To set down the side cases of an air shower, riggers screw two M10 eye bolts into the roof of each, and 1,000 parts a year are needed to take the pull under that roof, which is only 1 mm sheet. A case weighs up to 120 kg, and either bolt must bear all of it if the sling slips, which is 1,200 N straight up. Measured from the cabin face, the roof's underside is flat from 2 to 222 mm, where it folds down into the front and back walls, the bolt comes through at 120 mm, its nut hangs below, 17 mm across flats and 8 mm high, with a 12.5 mm collar that centres it in the hole above, and the roof's end flange is 48 mm from the bolt's axis. The front fold stops 18 mm from that axis, on the side away from the end flange; from there to the end, the roof's edge is welded to the front wall instead.

A bolt through 1 mm sheet would bulge the roof, so its pull has to reach the walls. I put a channel under the roof with its back against the sheet. At 220 mm long it ends where the folds begin, so it presses up right beside both walls. At the front, 53 of its 70 mm of width lie beside the weld, which has to carry its share of 1,200 × 102 / 220 = 556 N. The pull pushes it against the roof and doesn't peel its welds.

The channel is 70 mm wide and 25 high, folded from 3 mm S235. With the bolt 118 mm from one end and 102 from the other, the moment is 1,200 × 118 × 102 / 220 = 65,700 N mm. The section at the 12.6 mm hole has a modulus of about 935 mm³, so the stress is 70 MPa, under a third of the yield point.

The legs point down and leave 22 mm of depth between them for the nut, which is welded on. The hole is 12.6 mm, so that the nut's 12.5 mm collar enters it and the nut seats. A 12 mm hole would pass the bolt, but is 0.5 mm too small for the collar. Half the width is 35 mm, clear of the end wall. The blank is laser cut, folded twice, and powder coated with the case.

The part in OpenSCAD (millimetres):

```openscad
// Lifting bracket. A channel on its back. It spans the roof from front to back, and leads the pull of an eye bolt into both walls of the case.
// The origin is on the bolt's axis, in the face that lies against the roof. It is fitted turned over, legs down, with +x toward the cabin face.

$fn = 96;

WIDTH = 1240;
AISLE = 790;
CASE = (WIDTH - AISLE) / 2;
T = 1;
LIFT_U = 120;
LIFT_W = 70;
LIFT_H = 25;
LIFT_T = 3;
NUT_HOLE = 12.6;  // takes the 12.5 mm collar of the M10 weld nut
eps = 0.01;

// A trough with its lower corners rounded about centres at (+-x, z), open upwards to the top.
module trough(x, z, r, top) {
    hull() {
        for (side = [-1, 1])
            translate([side * x, z]) circle(r);
        translate([-x - r, z]) square([2 * (x + r), top - z]);
    }
}

// Section of a folded channel, w wide and h high outside. Inside radii are t.
module folded(w, h, t) {
    x = w / 2 - 2 * t;
    difference() {
        trough(x, 2 * t, 2 * t, h);
        trough(x, 2 * t, t, h + eps);
    }
}

// Holes along z, reaching so far to each side of their points.
module holes(d, points, reach = 5) {
    for (p = points)
        translate(p) cylinder(d = d, h = 2 * reach, center = true);
}

length = CASE - 5 * T;

difference() {
    translate([LIFT_U - 2 * T - length, 0, 0])
        rotate([90, 0, 90])
            linear_extrude(length)
                folded(LIFT_W, LIFT_H, LIFT_T);
    holes(NUT_HOLE, [[0, 0, 0]]);
}
```
